Stems run through a harvester head at 5 m/s and rub on its spine. This part takes the rubbing, so that the structure behind it doesn't.

Heights are in mm above the underside of the saw box's floor.

- The stem's running line lies 8 mm in front of the spine's flat front.
- That front is a plate 128 wide from 605 to 809, a deck's edge up to 824, and a post 70 wide up to the next deck at 936.
- The feed rollers press the stem back with about 6 kN.
- Bark, grit, resin and water.
- It must be possible to renew it in an ordinary workshop.
- Quantity: 60 a year.

The running line fixes the thickness at 8 mm, so a plain flat strip fills the space. At 52 mm wide it leaves 9 mm of the post, mostly its rounded corner, free on each side for the weld. It runs from 615 to 925 mm, which leaves 10 mm at the foot and 11 mm at the top for the same reason.

It is laser-cut from S355. A 450 HB plate would last longer, but any workshop can grind off an S355 strip and weld on the next without special care, and the strip is there to be used up. The corners are rounded, and the upper end narrows to 20 mm.

The model, in build123d:

```python
"""Wear strip, drawn lying flat: y is the height above the underside of the saw box's floor, and z runs back from the stem's running line to the spine."""

import math
from build123d import *

BED = 8


class Outline(BaseSketchObject):
    """A closed outline through corners (x, y), or (x, y, radius) where they are rounded."""

    def __init__(self, corners, mode=Mode.ADD):
        spots, edges = [], []
        for before, here, after in zip([corners[-1], *corners], corners, [*corners[1:], corners[0]]):
            p, radius = Vector(here[:2]), here[2] if len(here) > 2 else 0
            a, b = (Vector(before[:2]) - p).normalized(), (Vector(after[:2]) - p).normalized()
            half = math.radians(a.get_angle(b)) / 2
            back = radius / math.tan(half)
            spots.append((p + a * back, p + (a + b).normalized() * radius * (1 / math.sin(half) - 1), p + b * back) if radius else (p,))
        for here, after in zip(spots, [*spots[1:], spots[0]]):
            edges += [Edge.make_three_point_arc(*here)] if len(here) > 1 else []
            edges += [Edge.make_line(here[-1], after[0])] if (here[-1] - after[0]).length > 1e-5 else []
        face = Face(Wire(edges))
        super().__init__(face if face.normal_at().Z > 0 else -face, mode=mode)


with BuildPart() as part:
    with BuildSketch():
        Outline([(-26, 615, 8), (26, 615, 8), (26, 880, 40), (10, 925, 8), (-10, 925, 8), (-26, 880, 40)])
    extrude(amount=BED)

result = part.part
```
